A wheel on a site saw needs a fixed axle that stays in its leg for good, while the wheel can be changed with an ordinary spanner.

Measure from the leg's inner face. The leg is a square steel tube 35 mm across, with a 12 mm hole through both walls. The wheel runs outside it. Its plain bore is 12 mm and its hub 40 mm wide, and it needs 1 mm of end play in all, however hard the fastener is tightened.

The wheel carries 750 N, and twice that over a kerb, acting 20.5 mm outside the leg's outer face. Water and mortar grit reach everything. Quantity: 2,000 a year.

A headed pin, turned from S235 so that it welds well to the leg. The head is 20 mm across and 4 mm thick. It sits against the leg's inner face and gives the weld an edge.

The shank is 11.8 mm, for easy running in the 12 mm bore. Over a kerb, 1,500 N at 20.5 mm gives 31 N m, or about 190 MPa at the leg's face, under the steel's 235 MPa.

The shank is 35 + 40 + 1 = 76 mm long and ends in a shoulder, followed by a 13 mm M8 end. A washer tightens against the shoulder and not against the hub, so the 1 mm of play remains. A standard 16 mm washer overlaps the wheel's bore by 2 mm all round.

A relief behind the thread lets the tool run out, and a chamfer on the shank leads it through the leg.

CAD program (OpenSCAD, mm):

```openscad
// Axle.

$fn = 96;

EDGE = 0.5;  // chamfer on turned pieces
LEG = [35, 35, 2];
WHEEL_HUB = 40;
WHEEL_BORE = 12;
AXLE_L = LEG[0] + WHEEL_HUB + 1;
AXLE_THREAD = 13;

// Revolves [radius, z] points about z.
module spin(points) {
    rotate_extrude() polygon(points);
}

// Profile of a threaded end on a shoulder at z, with its relief and lead-in.
function stud_end(z, d, pitch, length) =
    let (root = d / 2 - 0.75 * pitch, relief = 2 * pitch)
    [
        [root, z],
        [root, z + relief],
        [d / 2, z + relief],
        [d / 2, z + length - 0.75 * pitch],
        [root, z + length],
        [0, z + length]
    ];

module axle() {
    r = WHEEL_BORE / 2 - 0.1;
    spin(concat(
        [
            [0, -4],
            [9, -4],
            [10, -3],
            [10, 0],
            [r, 0],
            [r, AXLE_L - EDGE],
            [r - EDGE, AXLE_L]
        ],
        stud_end(AXLE_L, 8, 1.25, AXLE_THREAD)
    ));
}

axle();
```
